Bolted to a machine wall, this end shield carries a servo motor's front bearing and the whole motor behind it. From the mounting face rearward, the 62 x 16 mm bearing lies from 0 to 16 mm and brings 650 N radial and up to 188 N axial load; a plate with M3 screws on the diagonals at 41 mm radius clamps its outer ring from behind, and a 29 mm shaft collar and a circlip sweeping 39 mm turn ahead of it. The machine has a 110 mm bore for a spigot 6 mm high and four M8 bolts on the diagonals of a 145 mm circle in a 130 mm square, while the motor body starts at 18 mm with a 124 mm bore and M6 threads at x 57, y 37 mm, seen from the rear, and its quarter turns; that joint must keep out hosed water, at 20,000 motors a year.

The shape is a flange, a hub and a rim joined by ribs, which suits die casting in A380 at this volume. Spigot, bearing seat and register are then turned, since they set the shaft's alignment.

- The flange is 11.5 mm thick. Cored pockets with eight ribs, 3.0 mm thick at their top and 3.7 mm at the pockets' floor, and four screw bosses keep the hub from being a lump; they stop 3 mm behind the mounting face.
- The bearing seat is 15.8 mm deep, so the 16 mm ring stands 0.2 mm proud and the plate really clamps it.
- The M6 screws enter from the front in 8 mm deep bores. A 1.6 mm washer and a 6 mm head end 0.4 mm below the mounting face.
- A groove in the register, 2 mm wide and 1.15 mm deep, takes an O-ring of 1.5 mm cord.
- The shaft hole is 30.6 mm, which leaves 0.8 mm round the collar.

The part in CadQuery (millimetres):

```python
"""Front shield."""

import math
import cadquery as cq

FRAME = 130
FLANGE_T = 11.5
FLANGE_CORNER_R, FLANGE_EDGE_R = 15, 1.2
BOLT_CIRCLE, BOLT_HOLE = 145, 9
SPIGOT_D, SPIGOT_H = 110, 6
HOUSING_AT = 18
STOCK = 0.6  # on faces that are machined
DRAFT_OUT, DRAFT_IN, DRAFT_DEEP, DRAFT_PIN = 1.2, 3, 1.5, 2
SEAL_GROOVE_W = 2
SEAL_GROOVE_DEPTH = 1.15
REGISTER_PLAY = 0.02
ARM_CORE = [(55, 18.5), (62.3, 18.5), (60, 40), (40, 40)]  # cored rooms in the shields' arms, covered by the housing
PITCH = {2: 0.4, 3: 0.5, 4: 0.7, 6: 1}
CLEARANCE = {2: 2.4, 3: 3.4, 4: 4.5, 6: 6.6}
ARM_W, ARM_CORNER_R, RELIEF_D, RELIEF_CORNER_R = 86, 3.5, 130, 1.5
BODY_SCREW = (57, 37)  # M6; the other three follow at quarter turns
FRONT_BORE_D = 124
REGISTER_H = 5.5
FRONT_FACE = [(0, -5), (28, -5, 0.6), (29, -3.3, 0.8), (33, -3.3, 0.6), (34.2, -1, 0.8), (43, -1, 0.8), (44.3, -3.3, 0.6), (49.5, -3.3, 0.8), (51, -SPIGOT_H)]  # radius, station, round
BODY_SCREW_BORE = (11.8, 8)
FRONT_HUB_D, FRONT_FLOOR_AT, FRONT_RIM_D, FRONT_POCKET_D = 71, 3, 117, 119.4
FRONT_RIBS, RIB_T, BOSS_D = 8, 2.6, 7.4
FLANGE_CORE, FLANGE_CORE_SIZE = (60.5, 48.6), (4, 8.6, 5.5)  # width, length, depth; they keep the flange's back from being a lump
SHAFT_HOLE_D, CIRCLIP_ROOM = 30.6, (46, 2.2)
FRONT_BEARING = (30, 62, 16, 40.2)
BEARING_NIP = 0.2  # the front outer ring stands proud of its seat, so the retainer's ears spring and clamp it even at its least width of 15.88
RETAINER_SCREW_R = 41


def slope(degrees):
    return math.tan(math.radians(degrees))


def polar(radius, degrees):
    return radius * math.cos(math.radians(degrees)), radius * math.sin(math.radians(degrees))


def ring_of(radius, angles):
    return [polar(radius, a) for a in angles]


def quarters(x, y):
    return [(x, y), (-y, x), (-x, -y), (y, -x)]


DIAGONALS = (45, 135, 225, 315)
BODY_SCREWS = quarters(*BODY_SCREW)


def turned(corners):
    """A round body from its outline (radius, z). A third number rounds its corner."""
    outline = cq.Sketch().polygon([corner[:2] for corner in [*corners, corners[0]]])
    for x, y, *radius in corners:
        if radius:
            outline = outline.vertices(cq.selectors.NearestToPointSelector((x, y, 0))).fillet(radius[0]).reset()
    return cq.Workplane("XZ").placeSketch(outline).revolve(360, (0, 0, 0), (0, 1, 0))


def placed(tool, places, z=0):
    return cq.Workplane("XY", origin=(0, 0, z)).pushPoints(places).eachpoint(lambda loc: tool.val().moved(loc), True)


def cored(places, d, mouth, floor, round_tip=0.0):
    """What a die's pins form: holes with draft, d across at their far end."""
    depth = abs(floor - mouth)
    pin = cq.Workplane(obj=cq.Solid.makeCone(
        d / 2 + depth * slope(DRAFT_PIN), d / 2, depth,
        cq.Vector(0, 0, mouth), cq.Vector(0, 0, 1 if floor > mouth else -1)))
    if round_tip:
        pin = pin.faces(">Z" if floor > mouth else "<Z").edges().fillet(round_tip)
    return placed(pin, places)


def tap_drill_depth(size, thread):
    return thread + 3 * PITCH[size]


def from_front(z):
    """Seen from the front: x stays, y turns over."""
    return cq.Plane(origin=(0, 0, z), xDir=(1, 0, 0), normal=(0, 0, -1))


def cross_outline():
    """The section that shields and housing share."""
    return (
        cq.Sketch()
        .rect(FRAME, ARM_W)
        .rect(ARM_W, FRAME)
        .circle(RELIEF_D / 2 - 0.2)
        .clean()
        .vertices().filter(lambda v: v.Center().Length > RELIEF_D / 2).fillet(ARM_CORNER_R)
        .reset()
        .vertices().filter(lambda v: v.Center().Length < RELIEF_D / 2).fillet(RELIEF_CORNER_R)
        .reset()
    )


def drafted(outline, mouth, floor, angle, round_end):
    """A core that stands on its outline at the mouth and reaches down to the floor."""
    return (
        cq.Workplane(from_front(mouth))
        .placeSketch(outline)
        .extrude(mouth - floor, taper=angle)
        .faces("<Z").edges().fillet(round_end)
    )


def ribbed_pockets(inside_d, outside_d, mouth, floor):
    """The cored rooms between a shield's hub and rim, with bosses for the retainer's screws."""
    rooms = cq.Sketch().circle(outside_d / 2).circle(inside_d / 2, mode="s")
    for k in range(FRONT_RIBS // 2):
        rooms = rooms.rect(2 * outside_d, RIB_T, (k + 0.5) * 360 / FRONT_RIBS, mode="s")
    for angle in DIAGONALS[:2]:
        rooms = rooms.slot(2 * RETAINER_SCREW_R, BOSS_D, angle, mode="s")
    # the bosses' round ends run smoothly into their flanks
    rooms = (
        rooms.clean()
        .vertices().filter(lambda v: not RETAINER_SCREW_R - 1 < v.Center().Length < RETAINER_SCREW_R + 1)
        .fillet(1.6)
        .reset()
    )
    return drafted(rooms, mouth, floor, DRAFT_DEEP, 0.7)


def arm_cores(inside_r, start, short, mouth, floor):
    """The cored rooms in the corners of a shield's arms, from y = start on; beside a screw they end at y = short."""
    rooms = []
    for side, end in ((-1, short), (1, FRAME)):
        corners = [(x, side * y) for x, y in ARM_CORE][::side]
        room = (
            cq.Sketch()
            .polygon([*corners, corners[0]])
            .rect(2 * FRAME, 2 * end, mode="i")
            .rect(2 * FRAME, 2 * start, mode="s")
            .circle(inside_r, mode="s")
            .vertices().fillet(1.2)
            .reset()
        )
        rooms.append(drafted(room, mouth, floor, DRAFT_DEEP, 0.5))
    return [room.rotate((0, 0, 0), (0, 0, 1), turn) for turn in range(0, 360, 90) for room in rooms]


def flange_cores():
    x, y = FLANGE_CORE
    width, length, depth = FLANGE_CORE_SIZE
    slots = (
        cq.Sketch()
        .rarray(2 * x, 2 * y, 2, 2).slot(length - width, width, 90)
        .reset()
        .rarray(2 * y, 2 * x, 2, 2).slot(length - width, width, 0)
        .reset()
    )
    return drafted(slots, FLANGE_T, FLANGE_T - depth, 2 * DRAFT_IN, 0.8)


FRONT_SEAT_L = FRONT_BEARING[2]
RETAINER_FACE_AT = FRONT_SEAT_L - BEARING_NIP
FRONT_REGISTER_R, FRONT_REGISTER_TO = (FRONT_BORE_D - REGISTER_PLAY) / 2, HOUSING_AT + REGISTER_H
FRONT_SEAL_AT = HOUSING_AT + 1.5
FRONT_SPIGOT = [(SPIGOT_D / 2 - 0.8, -SPIGOT_H), (SPIGOT_D / 2, 0.8 - SPIGOT_H), (SPIGOT_D / 2, 0)]
FRONT_REGISTER = [(FRONT_REGISTER_R - 0.4, FRONT_REGISTER_TO), (FRONT_REGISTER_R, FRONT_REGISTER_TO - 0.7), (FRONT_REGISTER_R, HOUSING_AT)]
FRONT_BORE = [(FRONT_BEARING[1] / 2 + 0.5, RETAINER_FACE_AT), (FRONT_BEARING[1] / 2, RETAINER_FACE_AT - 0.8), (FRONT_BEARING[1] / 2, 0), (CIRCLIP_ROOM[0] / 2, 0), (CIRCLIP_ROOM[0] / 2, -CIRCLIP_ROOM[1]),
              (SHAFT_HOLE_D / 2, -CIRCLIP_ROOM[1]), (SHAFT_HOLE_D / 2, -SPIGOT_H)]
RETAINER_SCREWS, RETAINER_THREAD = ring_of(RETAINER_SCREW_R, DIAGONALS), 7
BOLTS = ring_of(BOLT_CIRCLE / 2, DIAGONALS)


def front_shield_casting():
    """As it leaves the die, which parts at the mounting face."""
    top, seat, lip = HOUSING_AT + STOCK, RETAINER_FACE_AT + STOCK, FRONT_REGISTER_TO + STOCK
    spigot, register, rim, bore = SPIGOT_D / 2 + STOCK, FRONT_REGISTER_R + STOCK, FRONT_RIM_D / 2 - STOCK, FRONT_BEARING[1] / 2 - STOCK / 2
    casting = (
        cq.Workplane("XY", origin=(0, 0, -STOCK))
        .placeSketch(cq.Sketch().rect(FRAME, FRAME).vertices().fillet(FLANGE_CORNER_R).reset())
        .extrude(FLANGE_T + STOCK, taper=DRAFT_OUT)
        .faces(">Z").edges().fillet(FLANGE_EDGE_R)
    )
    cross = cq.Workplane("XY", origin=(0, 0, -STOCK)).placeSketch(cross_outline()).extrude(top + STOCK, taper=DRAFT_OUT)
    casting = (
        casting.union(cross)
        .union(turned([*FRONT_FACE, (spigot - 0.3, -SPIGOT_H), (spigot, -STOCK, 0.6), (spigot + 2, -STOCK), (spigot + 2, 0), (0, 0)]))
        .union(turned([(0, top), (register, top), (register - 0.3, lip), (0, lip)]))
        .cut(turned([(0, lip), (rim + 0.4, lip), (rim - 0.1, seat), (bore, seat), (bore - 0.9, -STOCK, 0.6), (0, -STOCK)]))
        .cut(ribbed_pockets(FRONT_HUB_D - 1, FRONT_POCKET_D, lip, FRONT_FLOOR_AT))
        .cut(cored(BODY_SCREWS, BODY_SCREW_BORE[0], -STOCK, BODY_SCREW_BORE[1], round_tip=0.6))
        .cut(cored(BODY_SCREWS, CLEARANCE[6] - 2 * STOCK, top, BODY_SCREW_BORE[1]))
        .cut(cored(BOLTS, BOLT_HOLE, FLANGE_T, -STOCK))
        .cut(flange_cores())
    )
    for room in arm_cores(register + 0.4, 22, 29, top, FRONT_FLOOR_AT + 2):
        casting = casting.cut(room)
    return casting


shield = (
    front_shield_casting()
    .cut(turned([(FRONT_SPIGOT[0][0] - 1, -SPIGOT_H - 1), *FRONT_SPIGOT[1:], (FRAME, 0), (FRAME, -SPIGOT_H - 1)]))
    .cut(turned([*FRONT_BORE, (0, -SPIGOT_H), (0, 2 * HOUSING_AT), (FRAME, 2 * HOUSING_AT), (FRAME, HOUSING_AT), *FRONT_REGISTER[::-1],
                 (FRONT_RIM_D / 2, FRONT_REGISTER_TO), (FRONT_RIM_D / 2, RETAINER_FACE_AT)]))
)

# An O-ring's groove in the register
groove_root = FRONT_BORE_D / 2 - SEAL_GROOVE_DEPTH
shield = shield.cut(
    cq.Workplane("XY", origin=(0, 0, FRONT_SEAL_AT)).circle(groove_root + 1.3).circle(groove_root).extrude(SEAL_GROOVE_W)
)

shield = shield.cut(cq.Workplane("XY").pushPoints(BODY_SCREWS).circle(CLEARANCE[6] / 2).extrude(HOUSING_AT))

# Blind tapped holes: the thread at its major diameter, and the tap drill's hole below it
drill_r, drill_depth = (3 - PITCH[3]) / 2, tap_drill_depth(3, RETAINER_THREAD)
tap_drill = turned([(0, 0), (drill_r, 0), (drill_r, -drill_depth), (0, -drill_depth - drill_r * slope(20))])
shield = (
    shield
    .cut(cq.Workplane("XY", origin=(0, 0, RETAINER_FACE_AT)).pushPoints(RETAINER_SCREWS).circle(3 / 2).extrude(-RETAINER_THREAD))
    .cut(placed(tap_drill, RETAINER_SCREWS, RETAINER_FACE_AT))
)

result = shield
```
